Design the block that closes the driven end of a linear module and holds its ball screw. Take x from the module's middle, y back from the block's front face, z up from the underside.

- **Channel:** 124 wide inside, floor at z 12, starting at y 8.5. Its floor can be drilled to suit.
- **Module outline to close:** 136 wide; 88 high between x ±41, sloping to 80 high at the sides.
- **Screw axis:** x 0, z 44.
- **Bearings:** two, 40 outside, 24 long together, entering from the rear face at y 40. A retainer with four M4 screws on a 51 circle clamps them.
- **Gear head, in front:** 46 bore; M5 threads 24 either side of the axis, both ways.
- **Buffers, rear face:** M6 at x ±38, z 54.
- **Cover:** underside at z 85, M4 screws at x ±22, y 22; its ribs hang to z 76 at x ±38.

Thrust is 1,200 N either way. Make 24 a year.

Everything here must line up with one screw axis, so a single block carries both the bearing seat and the gear head's spigot. It is milled from 6061 in four set-ups.

The seat is 40 mm across and 23.7 deep. The 24 mm of bearings therefore stand 0.3 proud, and the retainer clamps them, not the block. Behind them a 33 mm bore leaves a shoulder that touches only the outer ring.

In front, a 45.96 mm spigot, 3 long, centres the gear head. Its M5 screws go in from the rear.

An 8 mm plate closes the module's end. The body behind it is 122.8 wide, 0.6 clear of each wall, and steps in to ±34 above z 74 to miss the cover's ribs.

Two M8 screws hold it to the floor, and two 6 mm dowels take the thrust. Even the one with a relieved head, 15 mm² in section, sees only 600 / 15 = 40 MPa in shear.

The model, in build123d:

```python
"""Drive block."""

import math
from functools import cache
from types import SimpleNamespace
from build123d import *

PITCH = {2: 0.4, 2.5: 0.45, 3: 0.5, 4: 0.7, 5: 0.8, 6: 1, 8: 1.25, 12: 1.75, 16: 2, 24: 3}
CLEAR = {2: 2.4, 3: 3.4, 4: 4.5, 5: 5.5, 6: 6.6, 8: 9, 12: 13.5}
SPOT = {3: 6.5, 4: 8, 5: 10, 6: 11, 8: 15, 12: 20}
BREAK = 0.4  # broken edges and lead-ins
DOWEL_D, DOWEL_L = 6, 16  # ISO 2338 pins, in reamed holes
MIDDLE = -42
RAIL15 = SimpleNamespace(w=15, h=15, m=4, seat=9.7, block=(34, 61, 28), under=4.3, holes=(26, 26), grip=4.4, end=20)
RAIL20 = SimpleNamespace(w=20, h=17.5, m=5, seat=9, block=(44, 77.5, 30), under=4.6, holes=(32, 36), grip=5.4, end=30)
RAIL_PITCH = 60
YMOD = SimpleNamespace(width=136, length=1600, floor=12, side=60, crown=88, riser=92, axis=44, inset=0, rail=RAIL15, gauge=43, holes=25,
                       carriage=214, wing=160, blocks=150, bolts=(140, 580, 1020, 1460), stub=-35, block_screw=30, plug_screw=60)
XMOD = SimpleNamespace(width=170, length=2320, floor=14, side=70, crown=100, riser=106, axis=52, inset=160, rail=RAIL20, gauge=54, holes=34,
                       carriage=224, wing=170, blocks=150, stub=44, block_screw=40, plug_screw=70)
WALL = 6
COVER_T = 3
COVER_RISE = 12
END_T = 8
PLUG = 32
RISER_W = 16
COVER_BOLT = 22
END = END_T + PLUG
BUFFER, BUFFER_X = 28, 38  # it can give 10 before the read head's or the nut's screws meet an end block
OVERRUN = 10  # from a limit sensor to its buffer: the way to stop from 100 mm/s at 0.5 m/s2
NIP = 0.3  # thrust bearings stand this proud, so that their retainer clamps them
RETAINER_PCD = 51
for mod in (YMOD, XMOD):
    mod.inner = mod.width / 2 - WALL
    mod.lid = mod.crown - COVER_RISE
    mod.deck = mod.lid - 3
    mod.seat = mod.floor + mod.rail.block[2]
    mod.datum = mod.gauge - mod.rail.w / 2
    mod.first = mod.inset + END + BUFFER + mod.carriage / 2
    mod.last = mod.length - END - BUFFER - mod.carriage / 2
    mod.rail_from = (mod.first + mod.last - (mod.holes - 1) * RAIL_PITCH) / 2 - mod.rail.end
    mod.riser_x = mod.width / 2 + 2 + RISER_W / 2
    mod.reader_z = mod.side - 8
    mod.sensors = (mod.first - mod.wing / 2 + OVERRUN, mod.last + mod.wing / 2 - OVERRUN)
    mod.thrust = mod.inset + END + NIP
HEAD_PILOT = 46
HEAD_BOLT = 24
BEAM_HOLES = 10
BEAM_PITCH = 215
X_END = 1122
XMOD.bolts = [X_END - MIDDLE + k * BEAM_PITCH for k in range(-BEAM_HOLES // 2, BEAM_HOLES // 2 + 1, 2)]
X, Y, Z = Vector(1, 0, 0), Vector(0, 1, 0), Vector(0, 0, 1)
CUT = Mode.SUBTRACT
ON = (Align.CENTER, Align.CENTER, Align.MIN)


def at(x, y, z, up=Z, side=None):
    """A place whose z points along up, and whose x along side."""
    up = Vector(up)
    return Location(Plane((x, y, z), x_dir=side or (Y if abs(up.X) > 0.9 else X), z_dir=up))


def polar(r, degrees):
    return r * math.cos(math.radians(degrees)), r * math.sin(math.radians(degrees))


def circle(pcd, count=4, start=45):
    return [polar(pcd / 2, start + 360 * k / count) for k in range(count)]


def grid(a, b):
    return [(i * a / 2, j * b / 2) for i in (-1, 1) for j in (-1, 1)]


def block(xs, ys, zs, mode=Mode.ADD):
    with Locations((min(xs), min(ys), min(zs))):
        Box(max(xs) - min(xs), max(ys) - min(ys), max(zs) - min(zs), align=Align.MIN, mode=mode)


def rods(points, way, d, length, mode=Mode.ADD):
    with Locations(*[at(*p, way) for p in points]):
        Cylinder(d / 2, length, align=ON, mode=mode)


def drill(points, way, d, depth):
    rods(points, way, d, depth, CUT)


def tap(points, way, m, depth):
    """Blind thread, with three pitches of core hole behind it."""
    drill(points, way, round(m - PITCH[m] + 0.01, 1), depth + 3 * PITCH[m])
    drill(points, way, m, depth)


def counterbore(points, way, m, sunk, through):
    drill(points, way, CLEAR[m], through)
    drill(points, way, SPOT[m], sunk)


def seat(point, way, d, depth):
    """A bore that fits, with its lead-in."""
    drill([point], way, d, depth)
    with Locations(at(*point, way)):
        Cone(d / 2 + BREAK, d / 2, BREAK, align=ON, mode=CUT)


def dowel_holes(points, way, d=DOWEL_D, length=DOWEL_L):
    for point in points:
        seat(point, way, d, length / 2 + 1)


def outline(points, plane=Plane.XY, radii=None):
    """A polygon on the plane; radii rounds the corners of the given numbers."""
    with BuildSketch(plane) as sketch:
        with BuildLine():
            Polyline(*points, close=True)
        make_face()
        for k, r in (radii or {}).items():
            fillet(sketch.vertices().sort_by_distance((*points[k], 0))[0], r)
    return sketch.sketch


def mirrored(points):
    return points + [(-x, y) for x, y in reversed(points) if x]


def across(y):
    """The plane at y whose sketch axes are x and z; a negative extrusion runs along +y."""
    return Plane.XZ.offset(-y)


def plug_bolts(mod, y):
    return [(s * (mod.inner - 11), y) for s in (-1, 1)]


def plug_dowels(mod, y):
    return [(s * (mod.inner - 24), y, mod.floor) for s in (-1, 1)]


def plug(mod, covered=True):
    """The part of an end block that stands in the body, from y = END_T to END, and if covered the end plate before it, from y = 0."""
    w, top = mod.inner - 0.6, mod.lid - 2
    if covered:
        half, flat = mod.width / 2, round(0.3 * mod.width)
        points = mirrored([(w, mod.floor), (w, top), (flat - 7, top), (flat - 7, mod.crown - COVER_T)])
        extrude(outline(points, across(END_T), {2: 8.5, 5: 8.5}), PLUG, dir=Y)
        extrude(outline(mirrored([(half, 0), (half, mod.lid + COVER_T + 1), (flat, mod.crown)]), across(0)), END_T, dir=Y)
        tap([(s * COVER_BOLT, END - 18, mod.crown - COVER_T) for s in (-1, 1)], -Z, 4, 8.5)
    else:
        block((-w, w), (END_T, END), (mod.floor, top))
    counterbore([(x, y, top) for x, y in plug_bolts(mod, END - 18)], -Z, 8, 12, top - mod.floor)
    dowel_holes(plug_dowels(mod, END - 18), Z)


def buffer_spots(mod):
    return [(s * BUFFER_X, END, mod.axis + 10) for s in (-1, 1)]


def thrust_seat(mod):
    """For two 7203 bearings, their retainer and the buffers."""
    seat((0, END, mod.axis), -Y, 40, 24 - NIP)
    drill([(0, END, mod.axis)], -Y, 33, END + 5)
    tap([(x, END, mod.axis + z) for x, z in circle(RETAINER_PCD, start=0)], -Y, 4, 9)
    tap(buffer_spots(mod), -Y, 6, 10)


@cache
def make_drive_block():
    with BuildPart() as end:
        plug(YMOD)
        rods([(0, 0, YMOD.axis)], -Y, HEAD_PILOT - 0.04, 3)
        thrust_seat(YMOD)
        counterbore([(x, END, YMOD.axis + z) for x, z in grid(2 * HEAD_BOLT, 2 * HEAD_BOLT)], -Y, 5, 10, END)
    return end.part


result = make_drive_block()
```
